- Top hand grip of an underwater inspection vehicle; one person steadies or lifts the vehicle by it, with up to 500 N straight up.
- Datum: underside of the 15 mm plastic deck. The grip's two legs pass up through 15 mm holes, 104 mm apart.
- Under the deck lies a 4 mm steel plate with two 9 mm holes at the same centres. It spreads the lift into the deck.
- A foam float is lowered over the fitted grip. Its slot is 122 x 18 mm with round ends, and its top is 182.5 mm above the datum.
- Gloved fingers need 25 mm between float and grip.
- Nothing may stand more than 280 mm above the datum.
- Sea water, knocks, 60 a year.

The float has to pass over the grip, so the whole handle must fit a 122 x 18 mm slot. A single 14 mm round bar bent to a U does that: it is 118 mm wide overall and leaves 2 mm all round. 316 stainless stands the sea.

Treated as a simple beam, the top sees 500 x 104 / 4 = 13,000 N mm. Over a section modulus of 269 mm³ that is 48 MPa, so the bar has ample strength. The bends have a 21 mm centreline radius, 1.5 times the bar, and leave 90 mm between the legs for the hand. The grip's underside is 214.5 mm above the datum, which gives 32 mm over the float.

Each leg ends flush with the deck's underside and has an M8 thread 19 mm deep. Screws from below draw the legs on to the steel plate, so the lift bears on the deck through the plate and not on threads in plastic.

The part in CadQuery (millimetres):

```python
"""Handle."""

import cadquery as cq

PITCH = {2.5: 0.45, 3: 0.5, 4: 0.7, 5: 0.8, 6: 1.0, 8: 1.25, 10: 1.5}
deck_z = 212.5
handle_d = 14
handle_span = 104
handle_top = 434
handle_r = 21
handle_thread = 19


def drilled(body, points, d, depth):
    return body.cut(cq.Workplane("XY").pushPoints(points).circle(d / 2).extrude(depth))


def tapped(body, points, size, depth):
    body = drilled(body, points, size, depth)
    return drilled(body, points, round(size - PITCH[size], 2), depth + 2 * PITCH[size])


rise = handle_top - deck_z
path = (
    cq.Workplane("XZ")
    .moveTo(-handle_span / 2, 0)
    .vLine(rise - handle_r)
    .tangentArcPoint((handle_r, handle_r))
    .hLine(handle_span - 2 * handle_r)
    .tangentArcPoint((handle_r, -handle_r))
    .vLine(handle_r - rise)
)
handle = cq.Workplane("XY", origin=(-handle_span / 2, 0, 0)).circle(handle_d / 2).sweep(path)
handle = tapped(handle, [(sx * handle_span / 2, 0) for sx in (1, -1)], 8, handle_thread)

result = handle
```
